This is the front half of the housing round our hospital robot's base. Sizes are from the middle of the drive axle and the floor. It may fill the cabinet's outline, 500 x 740 mm with 50 mm corners, from the axle line forward, where it meets the rear half with a 2 mm gap.

Below is a foam bumper, top at 98 mm. Above is a deck 464 mm wide, reaching 352 mm forward, underside at 272. The wheel hubs reach 240 mm out, up to 165 mm high. A scanner inside needs the top open to 210 mm sideways and 330 forward.

A camera looks out at the centre, 212 high, through 84 x 14 mm. Light strips 10 mm high wrap both front corners at 237. On the left, 34 mm forward and 223 high, staff turn a key in a 22 mm switch, whose nut is 30 mm across.

Four ABS blocks, bonded inside it later, are screwed to the chassis from below. It slides off forward for service. Trolleys knock it and it is wiped daily. 200 a year.

A large, smooth shell at 200 a year suits vacuum forming. I use ABS, which takes knocks and wiping, and trim it on the router.

The tool needs draft. The wheel hubs limit it: with 3 degrees and a 3.1 mm wall, the inner face at 165 mm height is 242 mm out, 2 mm clear of the hubs. The top edge is rounded to 12 mm, and the top turns inward as a rim that ends 218 mm out and 338 mm forward. It stiffens the shell, clears the scanner by 8 mm sideways and forward, and lies 2 mm under the deck, so the cover slides off forward. The lower edge is cut at 100 mm, 2 mm above the bumper.

The router cuts the camera's slot and the two light slots, which run round the corners from 118 to 230 mm off centre. The key's window is 48 mm high and open at the seam, so that a hand gets in. A field of 98 holes of 3 mm sits low on the right of the front. The rear half has the same field over its speaker; here it only lets air in.

The model, in CadQuery:

```python
"""Front cover. Drawn turned half round: -y is forward and +x is the robot's left; z = 0 is the floor. It ends above the bumper"""

import cadquery as cq

SIDES = (-1, 1)  # as drawn here: right and left
WIDTH, LENGTH, CORNER = 500, 740, 50
SIDE, END = WIDTH / 2, LENGTH / 2
SEAM = 2
COVER_LOW, COVER_HEM, COVER_TOP = 72, 100, 270
COVER_WALL, COVER_EDGE, COVER_DRAFT = 3.1, 12, 3  # draft for the forming tool
COVER_RIM, COVER_RIM_R = 32, 20
EYE_Z, EYE = 212, (84, 14)
LIGHT_X, LIGHT_Z, LIGHT_H = (118, 230), 237, 10
GRILLE_AT, GRILLE_COUNT, GRILLE_PITCH, GRILLE_D = (-134, 154), (14, 7), 6, 3
SWITCH_WINDOW, SWITCH_Z, WINDOW_CUTTER = (144, 48), 223, 40  # on the left, across the covers' seam
WALL_CUT = 36


def pad(width, length, r):
    """A rectangle with round corners."""
    return cq.Sketch().rect(width, length).vertices().fillet(r)


def base_form(inset=0):
    """A plan drawn up with draft to a rounded top edge; inset gives the face that far inside."""
    return (
        cq.Workplane("XY", origin=(0, 0, COVER_LOW))
        .placeSketch(pad(WIDTH - 2 * inset, LENGTH - 2 * inset, CORNER - inset))
        .extrude(COVER_TOP - inset - COVER_LOW, taper=COVER_DRAFT)
        .faces(">Z")
        .edges()
        .fillet(COVER_EDGE - inset)
    )


# the formed shell, forward of the seam and above the hem
front_half = (
    cq.Workplane("XY")
    .box(WIDTH, END - SEAM / 2, COVER_TOP, centered=(True, False, False))
    .translate((0, -END, COVER_HEM))
)
cover = base_form().cut(base_form(COVER_WALL)).intersect(front_half)

top_opening = (
    cq.Workplane("XY", origin=(0, 0, COVER_TOP))
    .placeSketch(pad(WIDTH - 2 * COVER_RIM, LENGTH - 2 * COVER_RIM, COVER_RIM_R))
    .extrude(-2 * COVER_WALL)
)

# the camera slot, two light slots and the grille
front = cq.Workplane("XZ", origin=(0, -END, 0))
eye = front.center(0, EYE_Z).slot2D(*EYE).extrude(-WALL_CUT)
lights = (
    front.pushPoints([(s * sum(LIGHT_X) / 2, LIGHT_Z) for s in SIDES])
    .slot2D(LIGHT_X[1] - LIGHT_X[0], LIGHT_H)
    .extrude(-WALL_CUT)
)
grille = (
    cq.Workplane("XZ", origin=(GRILLE_AT[0], -END, GRILLE_AT[1]))
    .rarray(GRILLE_PITCH, GRILLE_PITCH, *GRILLE_COUNT)
    .circle(GRILLE_D / 2)
    .extrude(-WALL_CUT)
)

# a disc cutter runs along the wall
switch_window = (
    cq.Workplane("XY", origin=(SIDE + 2, 0, SWITCH_Z - SWITCH_WINDOW[1] / 2))
    .slot2D(SWITCH_WINDOW[0], WINDOW_CUTTER, 90)
    .extrude(SWITCH_WINDOW[1])
)

result = cover.cut(top_opening).cut(eye).cut(lights).cut(grille).cut(switch_window)
```
